The servo's motor needs its pinion. The shaft is 1.5 mm with a knurled band 1.6 mm long, 1.56 over the crests, and its tip is 2.9 mm above the face of the motor's boss, which is our datum.

It drives an acetal wheel with 47 teeth, module 0.3, 20°, shift -0.45, on an axis 8.42 mm from the shaft (8.40 plus easing), with its teeth from 1.2 to 2.7 mm. The pinion spins in a pocket 3.9 mm across, with its roof at 3.1 mm, and has to go in through that pocket already on the motor. Torque reaches 7.4 mN m at stall, speed 13,500 rpm, in light grease. Make 20,000 a year.

An axis distance of 8.40 mm at module 0.3 leaves 9 teeth beside the wheel's 47. They are shifted out by 0.45 module, which thickens their roots, and slightly shortened at the tips. The result is 3.54 mm across and clears the pocket by 0.18 mm all round.

The root circle is 2.22 mm, so only 0.36 mm of wall is left over the 1.5 mm bore. Plastic that thin would creep or crack round a pressed shaft. Free-cutting brass C360 lets the knurl bite in and carry the torque, and it runs quietly on acetal. Tooth load is small: 7.4 / 1.35 = 5.5 N.

It is turned and drilled from bar, parted off and hobbed. The length of 2.3 mm ends flush with the shaft's tip and covers the wheel with 0.6 mm to spare below and 0.2 above. A small lead-in at the bore's lower end starts it on the shaft.

The part in CadQuery (millimetres):

```python
"""Motor pinion. Origin on the axis, at its lower end, which sits 0.6 mm above the face of the motor's boss."""

import math
import cadquery as cq

PLAY = 0.1


class Gear:
    def __init__(self, module, teeth, shift=0, short=0, thin=0.1, angle=20):
        self.module, self.teeth, self.shift = module, teeth, shift
        self.short, self.thin, self.angle = short, thin, angle


PINION_0 = Gear(0.3, 9, 0.45, 0.05, 0.05)


def tip_d(gear):
    return gear.module * (gear.teeth + 2 * (1 + gear.shift - gear.short))


def polar(radius, angle):
    return radius * math.cos(angle), radius * math.sin(angle)


MOTOR_SHAFT_D = 1.5
MOTOR_PINION_W = 2.3


def teeth(gear):
    """The outline of a spur gear, one tooth on +x, with fully rounded roots."""
    alpha, pitch_r = math.radians(gear.angle), gear.module * gear.teeth / 2
    base_r, root_r = pitch_r * math.cos(alpha), pitch_r - gear.module * (1.25 - gear.shift)
    foot_r = math.hypot(base_r, pitch_r * math.sin(alpha) - gear.module * (1 - gear.shift) / math.sin(alpha))
    tip_r = tip_d(gear) / 2
    thick = (math.pi / 2 + 2 * gear.shift * math.tan(alpha) - gear.thin) / gear.teeth
    rolls = [(r, math.acos(base_r / r)) for r in (foot_r, (foot_r + tip_r) / 2, tip_r)]
    flank = [(r, thick + math.tan(alpha) - alpha - math.tan(roll) + roll) for r, roll in rolls]
    step = 2 * math.pi / gear.teeth
    outline = cq.Workplane("XY").moveTo(*polar(foot_r, -flank[0][1]))
    for middle in (k * step for k in range(gear.teeth)):
        rise, fall = [polar(r, middle - a) for r, a in flank], [polar(r, middle + a) for r, a in flank]
        outline = (
            outline.threePointArc(rise[1], rise[2])
            .threePointArc(polar(tip_r, middle), fall[2])
            .threePointArc(fall[1], fall[0])
            .threePointArc(polar(root_r, middle + step / 2), polar(foot_r, middle + step - flank[0][1]))
        )
    return outline.close()


pinion = (
    teeth(PINION_0)
    .extrude(MOTOR_PINION_W)
    .faces(">Z")
    .workplane(origin=(0, 0, MOTOR_PINION_W))
    .hole(MOTOR_SHAFT_D)
    .edges(cq.selectors.NearestToPointSelector((0, 0, 0)))
    .chamfer(PLAY)
)

result = pinion
```
